- Bracket that joins a mobile robot's central tub to its side structure; 120 a year.
- Datum: x out from the tub's wall, z up from the floor, y inward from the corner shelf's edge.
- Tub wall: 4 mm steel, z 35 to 290.
- Welded to it: corner shelf (top at z 178, x 0 to 185), side beam (top at z 290, x 102 to 205), 10 mm pivot plate (x 112 to 122, z 222 to 285) bringing 2.3 kN.
- Side panel: its back touches at x 197; M5 screws at y 23, z 85 and 255.
- An arm, x 26 to 112 and z 96 to 111, passes through and tilts ±2.5° about y 44, z 185.
- A gearbox nose, z 111 to 215 and reaching out to y 14, must slide in sideways.
- Lifting point for a 22 mm shackle pin, 900 N.
- Indoors, painted with the frame.

The part must reach 197 mm from the wall, stay stiff and let two things through. I laser-cut it from 5 mm S235 and fold it once: a web 250 mm high across the robot, and a 42 mm flange that gives the side panel its seat.

- At the wall, 2.3 kN × 117 mm = 269 Nm gives only 5 N/mm² in the full web, so there is room for openings.
- The arm's window is 98 x 27 mm, 6 mm clear all round; the tilt uses 2 mm of that.
- The flange is cut away from z 103 to 230, so the gearbox nose slides in. The two ends that remain carry the panel's M5 threads, tapped after welding.
- Two 30 mm tabs locate the web in the tub's wall. A slot takes the pivot plate and a notch the side beam, so the frame plugs together before welding.
- The lifting hole is 25 mm, with 22 mm of web above it.

The model, in OpenSCAD:

```openscad
/*
Outrigger B. The origin is on the floor at the robot's middle, not at the brief's datum.

In the finished part the tub's wall is at x = -170, with outward toward -x,
and the corner shelf's edge is at y = 319, with inward toward -y; z is the brief's.
*/

$fn = 96;
eps = 0.01;

FLOOR = 35;
SIDE_Y = 320;
WAIST_X = 370;
DECK_TOP = 296;
DECK_T = 6;
SHELL = 3;
TUB_T = 4;
TUB_X = 170;
FRAME_TOP = DECK_TOP - DECK_T;
CROSS_Y = SIDE_Y - 1;
RIGGER_X = WAIST_X - SHELL;
CASTER_H = 96;
SHELF_X = 355;
TAB = 30;
TAB_PLAY = 0.2;
RIGGER_TABS = [80, 240];
BEAM_TAB = 322;
CHEEK_TAB = 255;
SIDE_SCREWS = [[296, 85], [296, 255]];
RIGGER_T = 5;
RIGGER_FLANGE = 42;
RIGGER_NOTCH = [103, 230];  // the drive slides in through the flange
LIFTING_AT = [225, 255];  // a hole for a shackle in each outrigger
LIFTING_D = 25;
LID_FACE = 196;
CASE_FACE = 282;
LUG_X = 293;
SHIM_T = 1;
CHEEK_T = 10;
CHEEK_X = LUG_X - SHIM_T - CHEEK_T;
ARM_T = 15;
ARM_WINDOW = [98, 27, 5];

// The plane at that x, with y and z as its axes.
module across(x) {
    translate([x, 0, 0]) rotate([90, 0, 90]) children();
}

// The plane at that y, with x and z as its axes; its normal is -y.
module facing(y) {
    translate([0, y, 0]) rotate([90, 0, 0]) children();
}

module pad(at, width, height, radius = 0) {
    translate(at)
        if (radius > 0)
            offset(r = radius) square([width - 2 * radius, height - 2 * radius], center = true);
        else
            square([width, height], center = true);
}

// Cuts the sketch through the wall that it lies on.
module pierce(reach = 12) {
    linear_extrude(2 * reach, center = true) children();
}

function arc(centre, r, from, to, steps = 24) =
    [for (i = [0:steps]) let (a = from + (to - from) * i / steps) centre + r * [cos(a), sin(a)]];

// The section of the sheet, folded at a right angle.
module folded(thickness, radius) {
    bend = [RIGGER_X, CROSS_Y] - (radius + thickness) * [1, 1];
    polygon(concat(
        [[RIGGER_X, CROSS_Y - RIGGER_FLANGE]],
        arc(bend, radius + thickness, 0, 90),
        [[TUB_X, CROSS_Y], [TUB_X, CROSS_Y - thickness]],
        arc(bend, radius, 90, 0),
        [[RIGGER_X - thickness, CROSS_Y - RIGGER_FLANGE]]
    ));
}

module outrigger_a() {
    difference() {
        union() {
            translate([0, 0, FLOOR + 5])
                linear_extrude(FRAME_TOP - FLOOR - 5) folded(RIGGER_T, RIGGER_T);
            for (z = RIGGER_TABS)
                translate([TUB_X - TUB_T, CROSS_Y - RIGGER_T, z - TAB / 2])
                    cube([TUB_T + eps, RIGGER_T, TAB]);
        }

        for (z = [RIGGER_NOTCH, [FRAME_TOP - 12, FRAME_TOP + eps]])
            translate([SHELF_X, 0, z[0]])
                cube([RIGGER_X - SHELF_X + eps, CROSS_Y + eps, z[1] - z[0]]);

        facing(CROSS_Y) pierce() {
            pad([BEAM_TAB, FRAME_TOP], TAB + TAB_PLAY, 2 * RIGGER_T);
            pad([CHEEK_X + CHEEK_T / 2, CHEEK_TAB], CHEEK_T + TAB_PLAY, TAB + TAB_PLAY);
            // the caster arm swings in the front ones
            pad([(LID_FACE + CASE_FACE) / 2, CASTER_H + ARM_T / 2],
                ARM_WINDOW[0], ARM_WINDOW[1], ARM_WINDOW[2]);
            translate(LIFTING_AT) circle(d = LIFTING_D);
        }

        across(RIGGER_X) pierce()
            for (at = SIDE_SCREWS) translate(at) circle(d = 5);
    }
}

mirror([1, 0, 0]) outrigger_a();
```
